Closing a small servo's gear room, this cover also holds the upper ends of its shafts and mounts the servo by four M4 screws on 49 x 10 mm, with the mounting face at z 28.7. Measured from the middle of the servo's base, it meets a 42 x 20.5 mm case at z 28.3, where 2 mm screws at x ±7.75, y ±18.5 rise to z 33.9; tongues on that case's rim, 0.9 mm high, locate it by six pads 0.84 mm inside the outline; it takes a 6 x 10 x 2.5 mm bearing from z 38.2 at y -10.5, a 3.6 mm brass pin seat from z 37.9 to 39.8 at y 1, and a 1.99 mm pin ending at z 39.5 at y 10.6, while the gears on both pins reach up to z 37.7, a 17.7 mm gear turns at z 29.4 to 34.4 round the bearing's axis and a horn turns above z 42.4. At stall the pin seat carries 175 N, the bearing about 45 N and each end of the mount 31 N; the yearly need is 50,000, for dry rooms.

All three shaft seats open downwards, so one core forms them together and their distances do not depend on how the mould closes. The part is moulded in PA6-GF30. The mould parts along the underside of the ears and needs no slide.

The side walls are 1.1 mm thick, which leaves the 17.7 mm gear about 0.2 mm on each side. The roof is at z 39.5, but the brass seat's pocket runs to 39.8. A 1 mm ridge over both pins closes it with 0.7 mm of plastic. The bearing is pressed into a 9.98 mm bore under a conical boss that ends at z 41.6, 0.8 mm below the horn.

The ears are 2.5 mm thick with a centre rib. Their 4.5 mm holes open to the tip through 2.7 mm slots. The holes' centres lie only 3.5 mm from the end wall, so an 8 mm M4 pan head would strike it by 0.5 mm: the servo must be mounted with M4 cheese-head screws, whose heads are 7 mm at most. The case screws cut their own threads in 1.7 mm pilot holes, 6.2 mm deep.

CAD program (CadQuery, mm):

```python
"""Top case."""

import cadquery as cq

LENGTH, WIDTH, HEIGHT = 42, 20.5, 39.5
CORNER_R, EDGE_R, DRAFT = 2.5, 0.3, 0.6
UPPER_SEAM = 28.3
SEAM_CHAMFER = 0.15
TOP_WALL = 1.1
ROOF = 1.2
LAP = 0.9
SKIRT = 0.85
ROOM_R = 0.4
ROOT_R = 0.25
POST_R = 2.05
LEAD_IN = 0.3
SLOPE_RUN, SLOPE_FALL = 8, 5
LABEL_W, LABEL_L, LABEL_AT, LABEL_DEPTH = 10.5, 7.2, 4.4, 0.15
MARK_D, MARK_HEAD_D, MARK_DEPTH, MARK_CROSS = 2.7, 2.3, 0.3, (1.5, 0.4)  # imitation screw heads
MARK_X, MARK_Y, MARK_ON_SLOPE = 7.6, (-18.4, 0), 6.2
BOSS_D, BOSS_H, BOSS_LEAN, BOSS_R, BOSS_HOLE_D = 13.2, 2.1, 24, 0.8, 6.3
RIDGE_W, RIDGE_H, RIDGE_LEAN, RIDGE_END, RIDGE_BOSS_D = 3.3, 1, 20, 12.1, 5.4
HOLES_ALONG, HOLES_ACROSS, EAR_HOLE_D, EAR_SLOT = 49, 10, 4.5, 2.7
EAR_SPAN, EAR_W, EAR_T, EAR_Z, EAR_R, EAR_TIP_R, EAR_EDGE_R = 56, 18.8, 2.5, 28.7, 0.8, 0.4, 0.2
EAR_RIB_W, EAR_RIB_H, EAR_RIB_SPAN = 2, 0.8, 50.2
SCREW_X, SCREW_Y = WIDTH / 2 - CORNER_R, LENGTH / 2 - CORNER_R
SCREW_PILOT_D = 1.7
SCREW_PILOT_TOP = 34.5
FINE_MESH = (0.3, 11, 53, 0.4, -0.4)  # motor to first wheel, and first pinion to second wheel
FIRST_FACE = 1.21
THIRD_FACE = 3
FIRST_PINION_L = 3.7
THIRD_PINION_L = 5.4
PIN_D = 1.99
CENTRE_PIN_TOP, FAR_PIN_TOP = 39.6, 39.5
END_PLAY, GREASE_GAP, HEAD_ROOM = 0.1, 0.05, 0.2  # under each gear lies a film of grease, and the top case leaves this room above
CASE_PRESS, SOCKET_LEAD = 0.02, 0.15  # the cases' seats centre their parts; floors and shoulders shut them in
PIN_SEAT_D = 3.6
PIN_SEAT_PRESS = 0.06
PIN_SEAT_PAD_D = 5.6
OUTPUT_Y, LAST_CENTRES = -10.5, 11.5
CENTRE_Y = OUTPUT_Y + LAST_CENTRES
FAR_Y = CENTRE_Y + FINE_MESH[0] * (FINE_MESH[1] + FINE_MESH[2]) / 2
DECK_Z, DECK_T, PAD_D, PAD_H = 22.9, 1.2, 4, 0.2
DECK_TOP = DECK_Z + DECK_T
OUTPUT_Z = 29.4
FIRST_Z = DECK_TOP + PAD_H + GREASE_GAP
THIRD_Z = FIRST_Z + FIRST_FACE + FIRST_PINION_L + GREASE_GAP
PAD_Z = THIRD_Z + THIRD_PINION_L + THIRD_FACE + HEAD_ROOM
UPPER_BEARING = (6, 10, 2.5)
SHOULDER_H = 8.7
RING_RELIEF = 0.1
UPPER_RELIEF_D = 8.8
UPPER_BEARING_Z = OUTPUT_Z + SHOULDER_H + END_PLAY
CORNERS = [(x, y) for x in (-SCREW_X, SCREW_X) for y in (-SCREW_Y, SCREW_Y)]
SLOPE_Y = LENGTH / 2 - SLOPE_RUN
SLOPE = cq.Plane(origin=(0, SLOPE_Y, HEIGHT), xDir=(1, 0, 0), normal=(0, SLOPE_FALL, SLOPE_RUN))


def level(z):
    return cq.Workplane("XY", origin=(0, 0, z))


def case_outline():
    """The case in plan."""
    return cq.Sketch().rect(WIDTH, LENGTH).vertices().fillet(CORNER_R)


def room_outline(wall):
    """The room inside the walls, less the four corner posts."""
    post = 2 * (CORNER_R + POST_R)
    return (
        cq.Sketch()
        .rect(WIDTH - 2 * wall, LENGTH - post)
        .rect(WIDTH - post, LENGTH - 2 * wall)
        .clean()
        .vertices("not (>X or <X or >Y or <Y)")
        .fillet(POST_R)
        .reset()
        .vertices(">X or <X or >Y or <Y")
        .fillet(ROOM_R)
        .reset()
    )


def round_at(z, d, *places):
    """Circles of diameter d at height z."""
    return level(z).pushPoints(places).circle(d / 2)


def above_slope(offset=0):
    """All that lies above the slope, or above a plane offset from it."""
    return cq.Workplane(SLOPE).workplane(offset=offset).rect(2 * LENGTH, 2 * LENGTH).extrude(LENGTH)


def sunk(outline, depth):
    """The outline's wires extruded straight down, along the mould's pull."""
    return cq.Compound.makeCompound(
        [cq.Solid.extrudeLinear(cq.Face.makeFromWires(wire), cq.Vector(0, 0, -depth)) for wire in outline.vals()]
    )


def rebates(z):
    """The room cut from this part for the tongues on the rim of the case below."""
    short = 2 * (CORNER_R + POST_R + ROOM_R + END_PLAY)
    along = level(z).rect(WIDTH - 2 * SKIRT, LENGTH - short).extrude(LAP + END_PLAY)
    across = level(z).rect(WIDTH - short, LENGTH - 2 * SKIRT).extrude(LAP + END_PLAY)
    return along.union(across)


ceiling, boss_top = HEIGHT - ROOF, HEIGHT + BOSS_H
seat_top = UPPER_BEARING_Z + UPPER_BEARING[2]
pins, output = [(0, CENTRE_Y), (0, FAR_Y)], (0, OUTPUT_Y)

room = (
    level(UPPER_SEAM)
    .placeSketch(room_outline(TOP_WALL))
    .extrude(ceiling - UPPER_SEAM, taper=DRAFT)
    .cut(above_slope(-TOP_WALL))
)
room = room.edges().filter(lambda e: e.BoundingBox().zmin > EAR_Z).fillet(ROOT_R)

ears = (
    level(EAR_Z)
    .rect(EAR_W, EAR_SPAN)
    .extrude(EAR_T)
    .edges("|Z")
    .fillet(EAR_R)
    .cut(level(EAR_Z).rarray(HOLES_ACROSS, HOLES_ALONG, 2, 2).circle(EAR_HOLE_D / 2).extrude(EAR_T))
    .cut(level(EAR_Z).rarray(HOLES_ACROSS, EAR_SPAN, 2, 2).rect(EAR_SLOT, EAR_SPAN - HOLES_ALONG).extrude(EAR_T))
)
ears = (
    ears.edges("|Z")
    .filter(lambda e: abs(abs(abs(e.Center().x) - HOLES_ACROSS / 2) - EAR_SLOT / 2) < 0.01)
    .fillet(EAR_TIP_R)
    .edges(">Z")
    .fillet(EAR_EDGE_R)
    .union(level(EAR_Z + EAR_T).slot2D(EAR_RIB_SPAN, EAR_RIB_W, 90).extrude(EAR_RIB_H))
    .edges(">Z")
    .fillet(EDGE_R)
)

ridge = (
    cq.Workplane("XY", origin=(0, (OUTPUT_Y + RIDGE_END) / 2, HEIGHT))
    .slot2D(RIDGE_END - OUTPUT_Y, RIDGE_W, 90)
    .extrude(RIDGE_H, taper=RIDGE_LEAN)
    .union(round_at(HEIGHT, RIDGE_BOSS_D, pins[0]).extrude(RIDGE_H, taper=RIDGE_LEAN))
    .edges(">Z")
    .fillet(EDGE_R)
)
boss = round_at(HEIGHT, BOSS_D, output).extrude(BOSS_H, taper=BOSS_LEAN).edges(">Z").fillet(BOSS_R)

case = (
    level(EAR_Z)
    .placeSketch(case_outline())
    .extrude(HEIGHT - EAR_Z, taper=DRAFT)
    .cut(above_slope())
)
case = (
    case.edges()
    .filter(lambda e: e.BoundingBox().zmin > EAR_Z + 1)
    .fillet(EDGE_R)
    .union(level(UPPER_SEAM).placeSketch(case_outline()).extrude(EAR_Z - UPPER_SEAM))
    .edges("<Z")
    .chamfer(SEAM_CHAMFER)
    .union(ears)
    .union(ridge)
    .union(boss)
    .cut(room)
    .cut(rebates(UPPER_SEAM))
)

# Seat of the upper bearing: only its outer ring touches
case = (
    case.cut(round_at(ceiling, UPPER_BEARING[1] - CASE_PRESS, output).extrude(seat_top - ceiling))
    .cut(round_at(ceiling, UPPER_BEARING[1] - CASE_PRESS + 2 * LEAD_IN, output).extrude(LEAD_IN, taper=45))
    .cut(round_at(seat_top, UPPER_RELIEF_D, output).extrude(RING_RELIEF))
    .cut(round_at(seat_top, BOSS_HOLE_D, output).extrude(boss_top - seat_top))
)

# Thrust pads, with a pocket for the centre pin's seat and a socket for the far pin
for place, pad_d, bore, pin_top in zip(
    pins,
    (PIN_SEAT_PAD_D, PAD_D),
    (PIN_SEAT_D - PIN_SEAT_PRESS, PIN_D + CASE_PRESS),
    (CENTRE_PIN_TOP, FAR_PIN_TOP),
):
    case = (
        case.union(round_at(PAD_Z, pad_d, place).extrude(ceiling - PAD_Z + END_PLAY))
        .cut(round_at(PAD_Z, bore, place).extrude(pin_top + HEAD_ROOM - PAD_Z))
        .cut(round_at(PAD_Z, bore + 2 * SOCKET_LEAD, place).extrude(SOCKET_LEAD, taper=45))
    )

# Pilot holes for the case screws
case = case.cut(round_at(UPPER_SEAM, SCREW_PILOT_D, *CORNERS).extrude(SCREW_PILOT_TOP - UPPER_SEAM)).cut(
    round_at(UPPER_SEAM, SCREW_PILOT_D + 2 * LEAD_IN, *CORNERS).extrude(LEAD_IN, taper=45)
)

# Field for the label, and six imitation screw heads, all sunk along the mould's pull
label = cq.Workplane(SLOPE).center(0, LABEL_AT).rect(LABEL_W, LABEL_L)
field = label.val()
case = case.cut(sunk(label.newObject([field.fillet2D(EDGE_R, field.Vertices())]), LABEL_DEPTH))
for face, along in ((level(HEIGHT).plane, MARK_Y), (SLOPE, [MARK_ON_SLOPE])):
    marks = [(x, y) for x in (-MARK_X, MARK_X) for y in along]
    floor = cq.Plane(face.origin - cq.Vector(0, 0, MARK_DEPTH), face.xDir, face.zDir)
    case = (
        case.cut(sunk(cq.Workplane(face).pushPoints(marks).circle(MARK_D / 2), MARK_DEPTH))
        .union(cq.Workplane(floor).pushPoints(marks).circle(MARK_HEAD_D / 2).extrude(0.8 * MARK_DEPTH, taper=45))
        .cut(sunk(cq.Workplane(face).pushPoints(marks).rect(*MARK_CROSS), MARK_DEPTH))
        .cut(sunk(cq.Workplane(face).pushPoints(marks).rect(*reversed(MARK_CROSS)), MARK_DEPTH))
    )

result = case
```
